Grit and knocks from above shouldn't land on the elbow actuator's bare rod just behind its eye. We want a roof there that travels with the rod. Datum: the eye's axis; "behind" means back along the rod.

The rod is 28 mm round, but has flats from the eye to 48 mm behind it. Behind the eye and above the rod, the levers that hold the eye sweep a 20 mm radius about its axis. Below the rod they reach further: with the elbow fully folded they run back and down from the eye at 44° to the rod, 25 mm apart, with their upper edges some 22 mm off their middle line. With the elbow fully open, the actuator's tube comes to 92 mm behind. The boom's top is 40 mm below the rod's axis.

A flat cover plate, 72 mm wide, closes the roof from 24 to 66 mm behind the eye. Its underside is 32 mm above the rod's axis, and it has 3.4 mm holes 28 mm to each side, 45 mm behind. The rod can't be drilled, and the hood mustn't slip or turn on it. 50 a year.

Because the rod can't be drilled, the hood grips it. A split ring, 36 mm outside with a 28.1 mm bore, sits from 50 to 66 mm behind the eye, where the rod is fully round. One 2.9 mm screw across the ear below closes its 1.5 mm slit. The ear reaches 26 mm down, well clear of the boom. The ear and its screw's head keep within 9.5 mm of the rod's middle, so with the elbow folded they pass between the levers with 3 mm to spare on each side; the ring, which is wider, stays 3 mm clear of the levers' upper edges.

The roof is a box above the ring, 72 mm wide and 42 mm long like its cover plate, from 16 to 32 mm above the rod's axis. It starts 24 mm behind the eye, outside the levers' sweep, and ends 26 mm short of the tube when the elbow is fully open.

Ring and box are one piece of sintered PA12, so no joint can work loose, and no mould is needed for 50 a year. The box is hollowed from the top to save material: floor and end walls are 3 mm, and the solid sides take the cover's screws.

The model, in build123d:

```python
"""Rod hood. Clamped on the elbow actuator's rod, behind its eye.

The eye's axis is x, through the origin; y points up, and behind the eye is -z.
"""

from build123d import *

X, Y, Z = Vector(1, 0, 0), Vector(0, 1, 0), Vector(0, 0, 1)
CUT = Mode.SUBTRACT
STANDING = (Align.CENTER, Align.CENTER, Align.MIN)
CLEAR = {2.9: 3.4, 3: 3.4, 4: 4.5, 4.2: 4.5, 5: 5.5, 6: 6.6, 6.3: 6.6, 8: 9, 10: 11}
PILOT = {2.9: 2.3, 4.2: 3.3, 6.3: 5.0}  # for thread-forming screws in plastics
WALL = 3  # of printed covers
HOOD_SPAN, HOOD_W, HOOD_Y, HOOD_SCREWS = (-66, -24), 72, (16, 32), [(-28, -45), (28, -45)]
HOOD_CLAMP_SCREW = Vector(-7, -21, HOOD_SPAN[0] + 8)
ELBOW_ROD_D = 28


def along(at, way):
    """A place whose z points the given way."""
    return Plane(at, z_dir=way).location


def on_y(y, points):
    return [(x, y, z) for x, z in points]


def block(xs, ys, zs, mode=Mode.ADD):
    with Locations((sum(xs) / 2, sum(ys) / 2, sum(zs) / 2)):
        Box(*(abs(b - a) for a, b in (xs, ys, zs)), mode=mode)


def boss(points, way, d, length, mode=Mode.ADD):
    with Locations(*[along(at, way) for at in points]):
        Cylinder(d / 2, length, align=STANDING, mode=mode)


def bore(points, way, d, depth):
    boss(points, way, d, depth, CUT)


rear = HOOD_SPAN[0]
with BuildPart() as hood:
    block((-HOOD_W / 2, HOOD_W / 2), HOOD_Y, HOOD_SPAN)
    chamfer(hood.edges().filter_by(Axis.Y), 3)
    block((-22, 22), (HOOD_Y[0] + WALL, HOOD_Y[1]), (rear + WALL, HOOD_SPAN[1] - WALL), CUT)
    boss([(0, 0, rear)], Z, 36, 16)
    block((-10, 10), (0, HOOD_Y[0]), (rear, rear + 16))
    block((-7, 9.5), (-26, 0), (rear, rear + 16))
    bore([(0, 0, rear)], Z, ELBOW_ROD_D + 0.1, 16)
    block((-0.75, 0.75), (-26, 0), (rear, rear + 16), CUT)
    bore([HOOD_CLAMP_SCREW], X, CLEAR[2.9], 7)
    bore([HOOD_CLAMP_SCREW], X, PILOT[2.9], 17)
    bore(on_y(HOOD_Y[1], HOOD_SCREWS), -Y, PILOT[2.9], 9)

result = hood.part
```
